Between a servo motor and its fixed plate we want a carrier that lets the belt be tightened. All sizes count from the motor's axis and its mounting face.

The motor has a 50 mm spigot, 3 mm long, and takes four M5 on a 70 mm circle, at 45°. It weighs 1.05 kg and peaks at 1.9 N m.

The carrier moves 2 mm up and 2 mm down in a pocket 63 mm wide and 65 high, centred on the axis, with its floor 8 mm behind the mounting face. Below, the pocket has an extension to 37 mm under the axis, 12 mm wide at the bottom and widening at 45°. All the pocket's corners are rounded to 4.5 mm. From behind, four M5 clamp screws come through the floor at ±26 across and ±14 in height, in upright slots 5.5 mm wide that let them move with the carrier. From below, on the centre line and 4 mm behind the mounting face, an M4 screw pulls the carrier down against 100 N of belt pull. The pulley, 37 mm across, passes through the middle. 1,200 a year.

It is a flat plate with two screw patterns that have to agree with one bore, so it is milled from 6061-T6, with all three cut in one clamping. The 8 mm thickness fills the pocket up to the motor's face and gives the eight M5 threads their full length.

The plate is 62.6 mm wide, so it slides with 0.2 mm each side and can't turn under the motor's torque. It is 60.6 mm high, which leaves the 2 mm of travel each way and 0.2 mm to spare. The 50.02 mm bore centres the motor and lets the pulley through.

The draw screw needs its thread in the edge. A tab under the plate, 9 mm wide at its end and 4.5 mm deep, brings the metal below the bore to nearly 10 mm. Its sloping sides follow the pocket's extension.

The part in CadQuery (millimetres):

```python
"""Motor slide, drawn lying down: x across, y the height, z back from the motor's face.

The motor seats on z = 0, with its axis at x = 0, y = -43.
"""

import math
import cadquery as cq

LEAD_IN = 0.5
SCREW_H = 37
CENTRES = 80  # from the shaft that the belt drives, at SCREW_H, down to the motor's axis
MOTOR_H = SCREW_H - CENTRES
POCKET_W = 63
POCKET_H = 65
POCKET_R = 4.5
TENSION = 2  # it slides so far each way
SLIDE_T, SLIDE_PLAY, SLIDE_EDGE, SLIDE_BORE, SLIDE_SCREW = 8, 0.2, 0.3, 50.02, (26, 14)
TAB_HALF = 4.5
TAB_H = 4.5
MOTOR_PCD = 70


def both(*spots):
    """Each spot, and its mirror image across the first coordinate."""
    return [(side * a, b) for a, b in spots for side in (-1, 1)]


def square(pcd, centre=0):
    """Four spots at 45 degrees on a pitch circle about (0, centre)."""
    half = pcd / 2 * math.cos(math.radians(45))
    return both((half, centre - half), (half, centre + half))


def whole(half):
    """A symmetric outline from its right half; a corner is (across, height)."""
    return [*half, *[(-a, b) for a, b in reversed(half)]]


def tabbed(width, height, tab):
    """A rectangle about the motor's axis, with a sloping tab under it that ends so far to each side."""
    low = MOTOR_H - height / 2
    return whole([(tab, low - TAB_H), (tab + TAB_H, low), (width / 2, low), (width / 2, low + height)])


SLIDE_OUTLINE = tabbed(POCKET_W - 2 * SLIDE_PLAY, POCKET_H - 2 * (TENSION + SLIDE_PLAY), TAB_HALF)
TAB_LOW = SLIDE_OUTLINE[0][1]
SLIDE_SPOTS = both(*[(SLIDE_SCREW[0], MOTOR_H + side * SLIDE_SCREW[1]) for side in (-1, 1)])


def bored(d, deep, edge=LEAD_IN):
    """A seat with a lead-in, about the motor's axis."""
    return (
        cq.Workplane("XZ", origin=(0, MOTOR_H, 0))
        .polyline([(0, 0), (d / 2 + edge, 0), (d / 2, edge), (d / 2, deep), (0, deep)])
        .close()
        .revolve(360, (0, 0), (0, 1))
    )


screws = (
    cq.Workplane("XY")
    .pushPoints(square(MOTOR_PCD, MOTOR_H) + SLIDE_SPOTS)
    .circle(5 / 2)
    .extrude(SLIDE_T)
)
tab_screw = (
    cq.Workplane("XZ", origin=(0, TAB_LOW, SLIDE_T / 2))
    .circle(4 / 2)
    .extrude(-(MOTOR_H - TAB_LOW))
)

slide = (
    cq.Workplane("XY")
    .polyline(SLIDE_OUTLINE)
    .close()
    .extrude(SLIDE_T)
    .edges("|Z")
    .fillet(POCKET_R)
    .faces(">Z")
    .edges()
    .chamfer(SLIDE_EDGE)
    .cut(bored(SLIDE_BORE, SLIDE_T))
    .cut(screws)
    .cut(tab_screw)
)

result = slide
```
